- One of four panels forming the floor and deck of a desktop robot arm. Two meet edge to edge. Datum: middle of that edge, y away from it.
- Inner face: corner blocks, 29 mm square, centred at (±35, 46), with M2 points on a 22 mm square.
- Outer face: the arm's seat, with M2 points at (±11, 35) and (±11, 57). Its overturning moment: 0.53 N m.
- Inner face, at the datum: a battery box. Its collar has lugs reaching 11 mm radius that must pass through. Its 3 mm studs, 2 mm high, stand at 15 mm radius, 45° either side of y. A 28 mm twist ring clamps from outside, 2 mm above the box.
- Controller case: M2 screws at (±20, 7) reach 4 mm in from outside. The box has wells there, 4.8 mm wide and 1.1 mm deep.
- Feet screw through at (±24, 57) and (±46, 57). Owners add parts in 11 mm steps.
- 12,000 a year, indoors.

The panel must be flat, light and full of screw points, so it is moulded in ABS as a smooth skin over a honeycomb. It measures 100 × 61 × 3 mm, wide enough to cover the corner blocks. The skin is 1.5 mm and the ribs 1 mm thick, with solid material left round every hole. Straight walls in the cells and the half opening would drag on the mould and could bow the panel as it is pushed out, so both have 1° of draft, widening toward the inner face; each rib grows from 1 mm at its free edge to 1.05 mm at the skin. The arm's moment pulls 0.53 / 0.022 = 24 N on a pair of screws.

At the meeting edge, a half opening of 11.4 mm radius passes the box's lugs. Around it the outer face is sunk 1 mm, to leave the 2 mm that the twist ring clamps. The recess reaches 19 mm radius, clear of the 14 mm ring.

Twenty-four M2 holes, 11 mm apart in their columns, have wells 1 mm deep that hide low screw heads. Two bosses under the case screws add 1 mm, giving 4 mm of thread, and drop into the box's wells.

The part in CadQuery (millimetres):

```python
"""Body panel. Smooth face up, honeycomb down; y = 0 is the edge that meets the other panel."""

import math
import cadquery as cq

DRAFT = 1.0
M2_PILOT, M2_CLEAR, M2_WELL = 1.7, 2.2, 4.0
GRID = 22.0
PITCH = GRID / 2
PANEL_HALF, PANEL_LENGTH, PANEL_T, PANEL_SKIN, PANEL_SINK = 50.0, 61.0, 3.0, 1.5, 1.0
PANEL_ROW, PANEL_COLUMNS = 57.0, {11.0: 3, 24.0: 4, 46.0: 5}  # outer row; holes in each column
PANEL_HOLES = [(s * x, PANEL_ROW - k * PITCH) for x, n in PANEL_COLUMNS.items() for k in range(n) for s in (1, -1)]
CASE_FIXINGS, FIXING_BOSS, FIXING_H = [(s * 20.0, 7.0) for s in (1, -1)], 4.4, 1.0
CELL, RIB = 11.7, 1.0
PANEL_OPENING, PANEL_RECESS = 11.4, 19.0
STUD_R = 15.0
STUD_D = 3.0


def polar(radius, angle):
    return radius * math.cos(math.radians(angle)), radius * math.sin(math.radians(angle))


def ring_of(radius, count, start=0.0):
    return [polar(radius, start + 360 * k / count) for k in range(count)]


def both_sides(points):
    """A half outline and its mirror image about the y axis."""
    return points + [(-x, y) for x, y in reversed(points)]


def discs(diameter, points, height, draft_angle):
    """Round solids standing on z = 0; with draft they narrow toward the top."""
    top_radius = diameter / 2 - height * math.tan(math.radians(draft_angle))
    disc = cq.Solid.makeCone(diameter / 2, top_radius, height)
    return cq.Workplane("XY").pushPoints(points).eachpoint(lambda loc: disc.moved(loc))


corners = both_sides([(PANEL_HALF - 8, 0), (PANEL_HALF, 8), (PANEL_HALF, PANEL_LENGTH)])
plan = cq.Wire.makePolygon([cq.Vector(x, y, 0) for x, y in corners], close=True)
plan = plan.fillet2D(2, plan.vertices("<<Y[1]").Vertices())
plan = plan.fillet2D(3.5, plan.vertices(">Y").Vertices())

pilots = [*CASE_FIXINGS, (PITCH, PANEL_ROW - 3 * PITCH), (-PITCH, PANEL_ROW - 3 * PITCH)]
depth = PANEL_T - PANEL_SKIN
flat, point = (CELL - RIB) / 2, 2 * PITCH / 3 - RIB * 0.6

# Cells and opening widen toward the inner face, to leave the mould freely
hexagon = (
    cq.Workplane("XY")
    .polyline([(0, point), (-flat, point / 2), (-flat, -point / 2), (0, -point), (flat, -point / 2), (flat, point / 2)])
    .close()
    .extrude(depth, taper=DRAFT)
    .val()
)
honeycomb = (
    cq.Workplane("XY")
    .pushPoints([((k + row % 2 / 2) * CELL, PANEL_ROW - row * PITCH) for row in range(6) for k in range(-5, 5)])
    .eachpoint(lambda loc: hexagon.moved(loc))
)
# The rim round the recess is 1.4 mm: a wider one would nick the corners of two cells
cells = (
    cq.Workplane(obj=plan)
    .toPending()
    .offset2D(-1.5, "intersection")
    .extrude(depth, taper=DRAFT)
    .intersect(honeycomb)
    .cut(discs(6.4, PANEL_HOLES + pilots, depth, -DRAFT))
    .cut(discs(2 * PANEL_RECESS + 2.8, [(0, 0)], depth, -DRAFT))
    .solids()
    .filter(lambda cell: cell.faces("<Z").Area() > 10)
)

piece = (
    cq.Workplane(obj=plan)
    .toPending()
    .extrude(PANEL_T, taper=DRAFT)
    .faces(">Z")
    .edges()
    .filter(lambda e: e.Center().y > 0.5)
    .chamfer(0.5)
    .cut(cells)
    .cut(discs(2 * PANEL_OPENING, [(0, 0)], PANEL_T, DRAFT))
    .pushPoints(CASE_FIXINGS)
    .circle(FIXING_BOSS / 2)
    .extrude(-FIXING_H)
)

# Recess and holes, from the smooth face
result = (
    piece.copyWorkplane(cq.Workplane("XY", origin=(0, 0, PANEL_T)))
    .circle(PANEL_RECESS)
    .cutBlind(-PANEL_SINK)
    .pushPoints(ring_of(STUD_R, 4, 45)[:2])
    .hole(STUD_D + 0.1)
    .pushPoints(PANEL_HOLES)
    .cboreHole(M2_CLEAR, M2_WELL, PANEL_SINK)
    .pushPoints(pilots)
    .hole(M2_PILOT)
)
```
